- Sets a spring's preload by hand in the hip pod of a walking exoskeleton.
- Datum: the front face of a thrust ball bearing, 5 × 10 × 4 mm; plus is toward the knob.
- Behind the bearing a wall with a 5.2 mm hole runs from 4 to 7.4.
- The knob's bore, 4.45 mm, grips from 10.3 to 19.1 and must turn with the screw.
- In front, a bronze nut with a left-hand M5 × 0.8 thread is kept from turning. Its rear face travels from −5.2 to −0.2, its front end from −14 to −9. The screw must end this travel both ways. The nut's rear has a recess 8.5 wide and 1.3 deep.
- The spring surrounds it, 11.4 mm inside; free length in front of the datum is 20 mm.
- Thrust: up to 320 N toward the knob. It must not unwind by itself.
- Greased.
- 20,000 a year.

The thrust needs a shoulder against the bearing, so a collar 8 mm across and 1.5 thick is upset in the middle of the blank. It does a second job: the nut's recess closes over it and stops there, which ends the travel toward the knob. At the other end an E-clip in a 3.2 mm groove stops the nut. The groove lies beyond the loaded thread, so its thin core carries no spring force.

The M5 core sees 320/12.7 = 25 MPa. Soft C10C is ample, and it heads and rolls well. The thread's lead angle is 3.3°, shallow enough to lock itself.

Behind the collar, 9 mm at 4.95 diameter runs through bearing and wall. The stem then drops to 4.5, with a rolled knurl that bites into the knob's 4.45 bore. Being thinner, it passes the bearing and the wall without marking either. Only the clip's groove is turned; zinc keeps rust off.

The model, in FreeCAD:

```python
"""Adjuster screw."""

import FreeCAD as App
import Part
from FreeCAD import Vector

PRELOAD_TRAVEL = 2.5  # each way
CAM_R = 13
ROLLER_D = 12
ROLLER_X = CAM_R + ROLLER_D / 2
SLIDER_SEAT = 9
SPIGOT_L = 6
SPRING_ROOM = 46.5
SPRING_X = ROLLER_X + SLIDER_SEAT
NUT_X = SPRING_X + SPRING_ROOM
NUT_T = 2.8
NUT_NEST = 1.3
ADJUSTER_D, ADJUSTER_PITCH, ADJUSTER_STEM_D = 5, 0.8, 4.5  # a left-hand thread: clockwise gives more help
ADJUSTER_STEM_L, ADJUSTER_SEAT_D, ADJUSTER_SEAT_L, ADJUSTER_COLLAR_D, ADJUSTER_COLLAR_T = 19, 4.95, 9, 8, 1.5
ADJUSTER_X = NUT_X + PRELOAD_TRAVEL + NUT_T - NUT_NEST + ADJUSTER_COLLAR_T
CLIP_GROOVE_D = 3.2
CLIP_T = 0.6
CLIP_LAND = 1.5
CLIP_X = NUT_X - PRELOAD_TRAVEL - SPIGOT_L - CLIP_T
ADJUSTER_L = ADJUSTER_X - ADJUSTER_COLLAR_T - CLIP_X + CLIP_LAND
CLIP_GROOVE = (CLIP_X - ADJUSTER_X - 0.05, CLIP_X - ADJUSTER_X + CLIP_T)


def adjuster_profile(rolled=True):
    """Radius and height, from the tip to the end of the knurled stem; the collar's rear face is at 0."""
    stem, seat, collar, front, crest = ADJUSTER_STEM_D / 2, ADJUSTER_SEAT_D / 2, ADJUSTER_COLLAR_D / 2, -ADJUSTER_COLLAR_T, ADJUSTER_D / 2
    tip, neck, (near, far) = front - ADJUSTER_L, front - ADJUSTER_PITCH, CLIP_GROOVE
    groove = [(crest, near), (CLIP_GROOVE_D / 2, near), (CLIP_GROOVE_D / 2, far), (crest, far)]
    thread = [(crest, tip + 0.55), *groove, (crest, neck), (stem, neck)] if rolled else [(stem, tip + 0.3)]
    return [(0, tip), (stem - 0.3, tip), *thread, (stem, front), (collar - 0.3, front), (collar, front + 0.3), (collar, -0.3), (collar - 0.3, 0), (seat, 0),
            (seat, ADJUSTER_SEAT_L), (stem, ADJUSTER_SEAT_L + 0.5), (stem, ADJUSTER_STEM_L - 0.4), (stem - 0.4, ADJUSTER_STEM_L), (0, ADJUSTER_STEM_L)]


points = [Vector(r, 0, z) for r, z in adjuster_profile()]
profile = Part.Face(Part.makePolygon(points + points[:1]))
screw = profile.revolve(Vector(0, 0, 0), Vector(0, 0, 1), 360)

result = screw
Part.show(result)
```
